This is the housing of a 6 V brushed motor, 12 mm across and 10 mm over two flats, which also carries the field between two ferrite magnets. Measured back from its front face along the rotor's axis, a bush 4.03 mm across is pressed in at 0; the magnets, 10.94 mm across their backs, 7.8 mm in the bore and 8 mm long, lie left and right from 2.2 to 10.2; and a plastic end cap bears on the rim at 14, is closed for good, and has a key 1.7 mm wide that stands 1.45 mm into the rim at the top flat. Two M1.6 × 0.2 screws, 7.4 mm apart on the horizontal line, pull a gearbox plate against the front with about 130 N each, and we build 200,000 motors a year for dry rooms.

The housing has to conduct flux, so it is low-carbon steel, deep drawn from 0.5 mm sheet. With about 0.2 T in the air gap, the wall sees 0.2 × 7.8/2/0.5 = 1.6 T, below saturation.

The front face is only 0.5 mm thick, but the 0.2 mm pitch still gives two and a half turns of thread. I estimate that it strips at 350 N, against 130 N of screw load.

Four flutes, 0.25 mm deep, part the magnets and keep them at the wall. Each magnet stops against two dimples, so its place along the axis needs no gauge. At the rim, a notch of 1.8 × 1.5 mm takes the cap's key, and two tabs, 1.6 mm wide, bend in by 30° over the cap. That closes the motor without screws. The front edge is rounded to 0.9 mm.

The part in CadQuery (millimetres):

```python
"""Can. closed: with its flutes and dimples, and the two tabs bent in over the end cap."""

from math import cos, radians, sin, sqrt
import cadquery as cq

THREAD = 1.6
MOTOR_SCREW_PITCH = 7.4
BUSH_D = 4
CAN_D, CAN_FLATS, CAN_L, CAN_T, CAN_EDGE_R, CAN_CORNER_R = 12, 10, 14, 0.5, 0.9, 2
KEY_W = 1.8
KEY_L = 1.5
FLUTE_X, FLUTE_L, FLUTE_R, FLUTE_DEPTH = 1.9, 5, 0.35, 0.25  # two flutes in each flat part the magnets and keep them at the wall
DIMPLE_R, DIMPLE_DEPTH, DIMPLE_ANGLE = 0.5, 0.35, 25  # each magnet stops on two dimples
TAB_W, TAB_L, TAB_SLIT, TAB_BEND = 1.6, 1.4, 0.5, 30
MAGNET_L = 8
GLUE = 0.03
LAMINATIONS, LAMINATION_T, CORE_AT = 18, 0.35, -9.35
CORE_L = LAMINATIONS * LAMINATION_T
MAGNET_AT = CORE_AT + CORE_L / 2
FOOT = (True, True, False)


def polar(r, angle):
    return r * cos(radians(angle)), r * sin(radians(angle))


def can_section(inset=0):
    r, flat, corner_r = CAN_D / 2 - inset, CAN_FLATS / 2 - inset, CAN_CORNER_R - inset
    # the corner's centre, and where the corner runs into the round side
    corner_y = flat - corner_r
    corner_x = sqrt((r - corner_r) ** 2 - corner_y**2)
    x, y = corner_x * r / (r - corner_r), corner_y * r / (r - corner_r)
    return (
        cq.Workplane("XY", origin=(0, 0, -inset))
        .moveTo(-corner_x, flat)
        .lineTo(corner_x, flat)
        .tangentArcPoint((x, y), relative=False)
        .threePointArc((r, 0), (x, -y))
        .tangentArcPoint((corner_x, -flat), relative=False)
        .lineTo(-corner_x, -flat)
        .tangentArcPoint((-x, -y), relative=False)
        .threePointArc((-r, 0), (-x, y))
        .tangentArcPoint((-corner_x, flat), relative=False)
        .close()
    )


def can_form(inset=0, length=CAN_L):
    """The can's outside, or with inset its inside, from the front face at z = 0 backward."""
    return can_section(inset).extrude(inset - length).faces(">Z").edges().fillet(CAN_EDGE_R - inset)


def closing_tab(thickness=CAN_T, length=TAB_L):
    """A closing tab, bent in from its root."""
    root = cq.Vector(CAN_D / 2 - CAN_T, TAB_L - CAN_L)
    tip = root + cq.Vector(*polar(length, -90 - TAB_BEND))
    return (
        cq.Workplane("XZ")
        .polyline([root, tip, tip + cq.Vector(*polar(thickness, -TAB_BEND)), root + cq.Vector(thickness, 0)])
        .close()
        .extrude(TAB_W / 2, both=True)
    )


def dents(inset=0):
    """Flutes and dimples as they stand in from the can's outside, or with inset from its inside."""
    dimple_r, dimple_at = CAN_D / 2 - inset + DIMPLE_R - DIMPLE_DEPTH, MAGNET_AT + MAGNET_L / 2 + DIMPLE_R - GLUE
    straight = FLUTE_L / 2 - FLUTE_R
    x, y = polar(FLUTE_R, 45)
    flute = (
        cq.Workplane("XZ")
        .moveTo(0, -FLUTE_L / 2)
        .threePointArc((x, -straight - y), (FLUTE_R, -straight))
        .lineTo(FLUTE_R, straight)
        .threePointArc((x, straight + y), (0, FLUTE_L / 2))
        .close()
        .revolve(360, (0, 0), (0, 1))
        .val()
    )
    flutes = (
        cq.Workplane("XY", origin=(0, 0, MAGNET_AT))
        .rarray(2 * FLUTE_X, CAN_FLATS + 2 * (FLUTE_R - FLUTE_DEPTH - inset), 2, 2)
        .eachpoint(lambda loc: flute.moved(loc), True)
    )
    return (
        cq.Workplane("XY", origin=(0, 0, dimple_at))
        .pushPoints([polar(dimple_r, turn + side * DIMPLE_ANGLE) for turn in (0, 180) for side in (1, -1)])
        .sphere(DIMPLE_R)
        .union(flutes)
    )


outside, inside, tab = can_form().cut(dents()), can_form(CAN_T).cut(dents(CAN_T)), closing_tab()
key = cq.Workplane("XY", origin=(0, CAN_FLATS / 2, -CAN_L)).box(KEY_W, 4 * CAN_T, KEY_L, centered=FOOT)
tab_gap = cq.Workplane("XY", origin=(0, 0, -CAN_L)).box(CAN_D + 1, TAB_W + 2 * TAB_SLIT, TAB_L, centered=FOOT)

can = (
    outside.cut(inside)
    .pushPoints([(0, 0)])
    .hole(BUSH_D)
    .pushPoints([(-MOTOR_SCREW_PITCH / 2, 0), (MOTOR_SCREW_PITCH / 2, 0)])
    .hole(THREAD, CAN_T)
    .cut(key)
    .cut(tab_gap)
)
for turn in (0, 180):
    can = can.union(tab.rotate((0, 0, 0), (0, 0, 1), turn))

result = can
```
